This is the lower half of a joystick's 35 mm ball, which a player grips and knocks about all day. It holds a brass M6 bush, 9 mm across and 12 mm long, knurled on both sides of a waist 3 mm wide and 7.8 mm across at mid-length, whose lower end lies flush with a flat 16.5 mm below the ball's centre and seats on the 10 mm shaft. At the equator it joins the ABS upper half for good; that half has an inner step of 16.1 mm radius and 1.5 mm height. The ball takes 300 N down, 100 N up and 100 N sideways, and the seam should not be felt. 60,000 a year are needed.

The shell is injection moulded in ABS, like the upper half, so that the two can be welded. Its wall is 2.6 mm, because a thick ball would cool slowly and sink. The bush is put in the mould and the plastic flows into its waist, which keeps it from pulling out, and into its knurls, which keep it from turning as the ball is screwed on.

A 14 mm boss leaves 2.5 mm of plastic round the bush. Six ribs, 1.3 mm thick, carry the side loads from the boss to the shell.

At the equator a lip 1.4 mm high fits the upper half's step with 0.05 mm of play all round, and so centres it. On the lip stands a ridge 0.6 mm wide and 0.4 mm high. Only 0.1 mm is left above the lip, so ultrasonic welding melts the ridge there, inside the ball, and the outer rims close dry and can be buffed.

The model, in FreeCAD:

```python
"""Ball bottom. The lower shell, about the ball's centre: a ribbed boss round the insert, and a lip that centres the cap and carries the weld."""

import FreeCAD as App
import Part
from FreeCAD import Vector
from math import cos, radians, sin, sqrt, tan

DRAFT = 0.5
FIT = 0.1
RIB_T = 1.3
BALL_D = 35
BALL_FLAT, BALL_WALL, LIP_T, LIP_H = 16.5, 2.6, 1.2, 1.5        # two hollow shells
DIRECTOR_W, DIRECTOR_H = 0.6, 0.4       # energy director of the ultrasonic weld
BOSS_D, BALL_RIBS = 14, 6
INSERT_D, INSERT_L, WAIST_D, WAIST_W = 9, 12, 7.8, 3


def slope(height, angle=DRAFT):
    return height * tan(radians(angle))


def on_circle(radius, angle):
    return radius * cos(radians(angle)), radius * sin(radians(angle))


def polyline(points):
    return Part.makePolygon([Vector(x, 0, z) for x, z in points])


def arc(*points):
    return Part.Arc(*[Vector(x, 0, z) for x, z in points]).toShape()


def revolve(wire):
    return Part.Face(wire).revolve(Vector(0, 0, 0), Vector(0, 0, 1), 360)


def make_ball_insert():
    """The bush as a plain solid plug, to cut its seat; the waist keys it in the plastic. Its M6 thread and the knurls on its two bands are not drawn."""
    low, high = (INSERT_L - WAIST_W) / 2, (INSERT_L + WAIST_W) / 2
    return revolve(polyline([
        (0, 0), (INSERT_D / 2, 0), (INSERT_D / 2, low), (WAIST_D / 2, low),
        (WAIST_D / 2, high), (INSERT_D / 2, high), (INSERT_D / 2, INSERT_L), (0, INSERT_L),
        (0, 0),
    ]))


inner, boss_top = BALL_D / 2 - BALL_WALL, INSERT_L - BALL_FLAT
lip_r, lip_h = inner + LIP_T - FIT / 2, LIP_H - FIT
lip_mid = (inner + lip_r) / 2

# the boss's side, drafted by 1 degree, meets the inside of the ball at its foot
nx, nz = on_circle(1, 1)
reach = BOSS_D / 2 * nx + boss_top * nz
drop = sqrt(inner**2 - reach**2)
foot = (reach * nx + drop * nz, reach * nz - drop * nx)

flat_edge = (sqrt((BALL_D / 2) ** 2 - BALL_FLAT**2), -BALL_FLAT)
boss = polyline([foot, (BOSS_D / 2, boss_top), (0, boss_top), (0, -BALL_FLAT), flat_edge])
outside = arc(flat_edge, on_circle(BALL_D / 2, -45), (BALL_D / 2, 0))
lip = polyline([
    (BALL_D / 2, 0),
    (lip_r, 0),
    (lip_r - slope(lip_h, 2), lip_h),
    (lip_mid + DIRECTOR_W / 2, lip_h),
    (lip_mid, lip_h + DIRECTOR_H),
    (lip_mid - DIRECTOR_W / 2, lip_h),
    (inner + slope(lip_h, 2), lip_h),
    (inner, 0),
])
inside = arc((inner, 0), on_circle(inner, -45), foot)

shell = revolve(Part.Wire(boss.Edges + [outside] + lip.Edges + [inside]))
foot_centre = Vector(0, 0, foot[1])
foot_edge = min(shell.Edges, key=lambda e: e.CenterOfMass.distanceToPoint(foot_centre))
shell = shell.makeFillet(BALL_WALL / 4, [foot_edge])

# the ribs start inside the boss and end inside the wall
rib_start, rib_h = BOSS_D / 2 - RIB_T, INSERT_L - BALL_WALL
rib_end, inset = rib_start + inner, slope(rib_h)
rib = Part.makeWedge(
    rib_start, 0, -RIB_T / 2, -RIB_T / 2 + inset, rib_start + inset,
    rib_end, rib_h, RIB_T / 2, RIB_T / 2 - inset, rib_end - inset,
)
rib = rib.rotated(Vector(0, 0, 0), Vector(1, 0, 0), 90).translated(Vector(0, 0, -BALL_FLAT))
rib = rib.common(Part.makeSphere(inner + BALL_WALL / 2))
ribs = [
    rib.rotated(Vector(0, 0, 0), Vector(0, 0, 1), i * 360 / BALL_RIBS)
    for i in range(BALL_RIBS)
]

seat = make_ball_insert().translated(Vector(0, 0, -BALL_FLAT))
result = shell.multiFuse(ribs).cut(seat).removeSplitter()
Part.show(result)
```
